We need 100 a year of the fixed hub that holds a motor's wound core and front bearing, and carries off as much as possible of 2.5 kW by air drawn forwards. Zero is its rear face.

- Rear: base with six M8 screws on a 78 mm circle, at 0°, 60° and so on; 4 mm dowel at radius 35 mm, 30°; 59.98 mm spigot, 4.4 mm long; 54.8 mm shim seated at 4.5 mm.
- Core: 156 mm bore, from 55 to 128 mm; 5 × 5 × 63 mm key at 0°, centred at 91.5 mm.
- Front: bearing sleeve, 78.09 mm outside, from 100 to 128 mm; M4 screws on 87 and 140 mm circles, at the same angles.
- Wiring: M3 screws from behind at 51 mm, on a 140 mm circle, at the same angles; two radial M4 at −60° and −120°, 10.5 mm up, seated at radius 62 mm.
- A 42 mm tube turns inside.

Loads: 240 N m, 2,500 N forwards, 200 N m bending. Metal reaches 100 °C.

Heat sets the shape. Aluminium 6061-T6 conducts well and is light. Under the core run 114 holes of 8 mm, 77 mm long, with 114 × π × 8 × 77 = 0.22 m² of wall. The outer row leaves 3.9 mm of metal under the core seat.

The rear neck is a six-lobed star, 124 mm across, so that air can reach the holes. The lobes would cover some of them, so a groove 12 mm long, down to 93 mm diameter, runs through the lobes just behind the holes. The outer row skips a place over each lobe, which leaves solid metal for the threads on the 140 mm circle.

The core seat is 155.85 mm, a slip fit for retaining compound, and ends at a 160 mm shelf, 4 mm thick. The key takes 240/0.078 = 3.1 kN.

At 100 a year it is turned from bar, then milled and drilled. The front sleeve is shrunk into a 78 mm bore. The 48 mm throat clears the turning tube by 3 mm all round.

The part in CadQuery (millimetres):

```python
"""Carrier."""

import math
import cadquery as cq

LEAD_IN, EDGE = 0.5, 0.3
DOWEL_FIT = 0.02
PITCH = {3: 0.5, 4: 0.7, 6: 1, 8: 1.25, 30: 1.5}
CORE_Z, CORE_L, CORE_BORE = 70, 70, 156
KEY_W = 5
KEY_L = 63
KEY_SINK = 3
KEY_SEAT_W = KEY_W - 0.03  # P9
INSULATOR_T = 1.5
PACK_Z, PACK_L = CORE_Z - INSULATOR_T, CORE_L + 2 * INSULATOR_T
REAR_BEARING, REAR_BEARING_Z = (30, 55, 13, 38.2), 2  # 6006
FRONT_SLEEVE_D = 78
REAR_SLEEVE_D = 60
SPRING_FITTED = 2.5
SHIM_T = 0.5
SPACER_Z = REAR_BEARING_Z + REAR_BEARING[2]
SHIM_Z = SPACER_Z + SPRING_FITTED
LOBES = 6
STAR_D = 124
LOBE_W = 20
SCALLOP_R = 20
SEAM_Z = 13.5
SCALLOP_REACH, SCALLOP_CORNER = 77.5, 10  # the cutter's way round, clear of the star
BASE_SCREW = 8
BASE_PCD = 78
BASE_THREAD_L = 20
BASE_DOWEL = 4
BASE_DOWEL_HOLE_L = 10
BASE_DOWEL_R = 35
BASE_DOWEL_ANGLE = 30
SHELF_D, SHELF_T, SEAT_D = 160, 4, CORE_BORE - 0.15
THROAT_D, THROAT_L, COLUMN_BORE, HUB_FLOOR_T = 48, 20, 66, 8
AIR_HOLE, AIR_ROWS = 8, ((70, 48), (60.8, 42), (51.5, 30))
PLENUM_D, PLENUM_L = 93, 12  # a groove through the lobes lets the air reach every hole
SMALL_SCREWS, SMALL_SCREW, SMALL_THREAD_L = 6, 4, 11  # retainer and core ring
RETAINER_PCD = 87
LAND_R = AIR_ROWS[0][0]
RECESS_L = SHIM_Z + SHIM_T - SEAM_Z
SEAT_START = PACK_Z - SEAM_Z
CARRIER_L = SEAT_START + PACK_L
NECK_L = SEAT_START - SHELF_T
KEY_Z = CORE_Z + CORE_L / 2
LEAD_ANGLE = -90
CLAMP_Z = 19
EAR_T = 10
CLAMP_SCREW_ANGLES = (-180 / LOBES, 180 / LOBES)
BOARD_SCREW = 3
BOARD_THREAD_L = 12


def polar(radius, angle):
    return radius * math.cos(math.radians(angle)), radius * math.sin(math.radians(angle))


def around(count, start=0):
    return [start + 360 * k / count for k in range(count)]


def radial(angle, radius, z):
    """A plane that looks outward, with its y along the motor's axis."""
    return cq.Plane((*polar(radius, angle), z), xDir=(*polar(1, angle + 90), 0), normal=(*polar(1, angle), 0))


def axial(angle, radius, z, up):
    """A plane square to the motor's axis that looks up or down."""
    return cq.Plane((*polar(radius, angle), z), xDir=(1, 0, 0), normal=(0, 0, 1 if up else -1))


def turned(corners):
    """A turned piece from the corners of its half section: (diameter, z), or (diameter, z, chamfer)."""
    points = []
    for before, corner, after in zip(corners[-1:] + corners, corners, corners[1:] + corners):
        here = cq.Vector(corner[0] / 2, corner[1])
        if len(corner) == 2:
            points.append(here)
        else:
            points += [here + (cq.Vector(other[0] / 2, other[1]) - here).normalized() * corner[2] for other in (before, after)]
    return cq.Workplane("XZ").polyline(points).close().revolve(360, (0, 0, 0), (0, 1, 0))


def tapped_holes(thread, length, planes):
    """Blind threads with their tap drill three pitches deeper; the mouths are on the planes."""
    core, deep = thread - PITCH[thread], length + 3 * PITCH[thread]
    point = core / 2 / math.tan(math.radians(59))
    hole = turned([(0, 0), (thread, 0), (thread, -length), (core, -length), (core, -deep), (0, -deep - point)]).val()
    return cq.Compound.makeCompound([hole.moved(plane.location) for plane in planes])


def scallop():
    """The room between two lobes of the star; it lies about +x."""
    half = 180 / LOBES
    apex = LOBE_W / 2 / math.sin(math.radians(half))
    x, y = polar(SCALLOP_REACH, half - math.degrees(math.asin(LOBE_W / 2 / SCALLOP_REACH)))
    return (
        cq.Workplane("XY")
        .moveTo(apex, 0)
        .lineTo(x, -y)
        .threePointArc((SCALLOP_REACH, 0), (x, y))
        .close()
        .extrude(NECK_L)
        .edges("|Z").edges("<X").fillet(SCALLOP_R)
        .edges("|Z").edges(">X").fillet(SCALLOP_CORNER)
    )


def air_holes():
    """The places of the cooling holes; the screws in the land take the place of every eighth one there."""
    return [polar(radius, angle) for radius, places in AIR_ROWS
            for angle in around(places, 0 if radius == LAND_R else 180 / places) if angle % (360 / LOBES)]


plenum, hub_floor = NECK_L - PLENUM_L, NECK_L + HUB_FLOOR_T
carrier = turned([
    (REAR_SLEEVE_D, 0, LEAD_IN), (STAR_D, 0, LEAD_IN), (STAR_D, plenum), (PLENUM_D, plenum), (PLENUM_D, NECK_L),
    (SHELF_D, NECK_L, LEAD_IN), (SHELF_D, SEAT_START, EDGE), (SEAT_D, SEAT_START), (SEAT_D, CARRIER_L, 1),
    (FRONT_SLEEVE_D, CARRIER_L, LEAD_IN), (FRONT_SLEEVE_D, hub_floor), (COLUMN_BORE, hub_floor, EDGE), (COLUMN_BORE, THROAT_L),
    (THROAT_D, THROAT_L), (THROAT_D, RECESS_L), (REAR_SLEEVE_D, RECESS_L)])

room = scallop()
for angle in around(LOBES, 180 / LOBES):
    carrier = carrier.cut(room.rotate((0, 0, 0), (0, 0, 1), angle))

carrier = carrier.cut(
    cq.Workplane("XY", origin=(0, 0, NECK_L))
    .pushPoints(air_holes())
    .circle(AIR_HOLE / 2)
    .extrude(CARRIER_L - NECK_L)
)
carrier = carrier.cut(
    cq.Workplane(radial(0, SEAT_D / 2 - KEY_SINK, KEY_Z - SEAM_Z))
    .slot2D(KEY_L, KEY_SEAT_W, 90)
    .extrude(KEY_W)
)
carrier = carrier.cut(tapped_holes(
    BASE_SCREW, BASE_THREAD_L, [axial(angle, BASE_PCD / 2, 0, up=False) for angle in around(LOBES)]))
carrier = carrier.cut(
    cq.Workplane("XY")
    .pushPoints([polar(BASE_DOWEL_R, BASE_DOWEL_ANGLE)])
    .circle((BASE_DOWEL - DOWEL_FIT) / 2)
    .extrude(BASE_DOWEL_HOLE_L)
)
carrier = carrier.cut(tapped_holes(
    SMALL_SCREW, SMALL_THREAD_L,
    [axial(angle, radius, CARRIER_L, up=True) for radius in (RETAINER_PCD / 2, LAND_R) for angle in around(SMALL_SCREWS)]
    + [radial(LEAD_ANGLE + angle, STAR_D / 2, CLAMP_Z + EAR_T / 2 - SEAM_Z) for angle in CLAMP_SCREW_ANGLES]))
carrier = carrier.cut(tapped_holes(
    BOARD_SCREW, BOARD_THREAD_L, [axial(angle, LAND_R, NECK_L, up=False) for angle in around(LOBES)]))

result = carrier
```
